Two brush rollers lie end to end across a pool robot, and this part carries their inner shaft ends from the roof above. Datum is the brush axis on the robot's centre plane, y rearward, z up. Each shaft has a 7.95 mm stainless journal, 14 mm long, that begins 0.5 mm from the centre plane. The rollers begin 2.5 mm from it, sweep a 58.2 mm radius and have end recesses 12 mm deep and over 60 mm wide. The roof is curved at radius 61, with a socket 7.6 × 23.6 mm that reaches up to z 74.6; 3.5 mm screws come down through it at y 1.7 and 17.7. Each roller drags with about 7 N, half of it borne here. It runs in sandy water without grease.

Only 5 mm separate the rollers, so whatever passes between them must be thin. A 3 mm plate leaves 1 mm on each side. Acetal runs on stainless steel in water without grease, and lets plate and bearing be one moulding.

The bearing can't fit in 3 mm, so a 13.5 mm hub reaches 14.1 mm to each side, inside the rollers' recesses. Its bore has 0.2 mm of play. The middle 7 mm are straight and the rest widens outward as draft for the two mould pins.

The plate widens from 20 mm at the axis to about 38 mm near the roof. There, two 7.4 mm bosses fill the socket and take the screws; they begin beyond radius 60, clear of the brushes. A 7 N drag at 74.6 mm, over screws 16 mm apart, loads each by about 33 N.

The model, in build123d:

```python
"""Brush support. The origin is the brief's datum, but here x runs rearward, y up and z along the brush axis."""

import math
from build123d import *

DRAFT = 0.6
MEDIUM = 3.5
LAND = 7  # the length of a bore that is left without draft
PILOT = 0.8
WHEELBASE, AXLE_Z = 240, 85
FRONT_AXLE = -WHEELBASE / 2
MODULE = 2
INNER_Z = 65
BRUSH_GEAR_Z = 23
BRUSH_ANGLE = 223
BRUSH_X = (2.5, 141)
BRUSH_OFFSET = MODULE * (INNER_Z - BRUSH_GEAR_Z) / 2
BRUSH_Y = FRONT_AXLE + BRUSH_OFFSET * math.cos(math.radians(BRUSH_ANGLE))
BRUSH_Z = AXLE_Z + BRUSH_OFFSET * math.sin(math.radians(BRUSH_ANGLE))
PLUG_DEEP = 12
INNER_JOURNAL = (7.95, 14)
SUPPORT_T, SUPPORT_SCREWS, SUPPORT_BOSS, SUPPORT_Z = 3, (-149, -133), 7.4, 131  # the centre support's head sits in a socket of the hood, screwed from above
HOOD_R = 61
ADD, CUT, KEEP = Mode.ADD, Mode.SUBTRACT, Mode.INTERSECT
SIDES = (1, -1)


def tan(degrees):
    return math.tan(math.radians(degrees))


def cone(d, z0, z1, draft=DRAFT):
    """A round body, d across at z0, that narrows toward z1."""
    start = Plane((0, 0, z0), x_dir=(1, 0, 0), z_dir=(0, 0, z1 - z0))
    length = abs(z1 - z0)
    return Solid.make_cone(d / 2, d / 2 - length * tan(draft), length, start) if draft else Solid.make_cylinder(d / 2, length, start)


def peg(d, z0, z1, mode=ADD, draft=DRAFT):
    add(cone(d, z0, z1, draft), mode=mode)


def hole(d, z0, z1):
    peg(d, z0, z1, CUT, 0)


def pilot(screw, mouth, floor):
    peg(PILOT * screw + 0.1, mouth, floor, CUT)


def facing_front(x, y, z):
    return Plane((x, y, z), x_dir=(1, 0, 0), z_dir=(0, -1, 0)).location


t, hub, top = SUPPORT_T / 2, BRUSH_X[0] + PLUG_DEEP - 0.4, SUPPORT_Z - BRUSH_Z
first, second = (y - BRUSH_Y for y in SUPPORT_SCREWS)
with BuildPart() as support:
    with BuildSketch(Plane.XY.offset(-t)):
        Polygon((-9.5, 0), (9.5, 0), (second + 14, HOOD_R), (first - 11, HOOD_R), align=None)
        Circle(HOOD_R - 0.1, mode=KEEP)
        Circle(10)
        with Locations(((first + second) / 2, top)):
            Rectangle(second - first, 24, align=(Align.CENTER, Align.MAX))
    extrude(amount=SUPPORT_T)
    for x in (first, second):  # the bosses begin clear of the fins
        foot = math.sqrt((HOOD_R - 0.5) ** 2 - max(x - SUPPORT_BOSS / 2, 0) ** 2)
        with Locations(facing_front(x, 0, 0)):
            peg(SUPPORT_BOSS, -top, -foot, draft=0)
            pilot(MEDIUM, -top, -foot - 2)
    peg(13.5, t, hub)
    peg(13.5, -t, -hub)
    hole(INNER_JOURNAL[0] + 0.2, -LAND / 2, LAND / 2)
    for side in SIDES:
        peg(INNER_JOURNAL[0] + 0.2, side * LAND / 2, side * hub, CUT, -DRAFT)

result = support.part
```
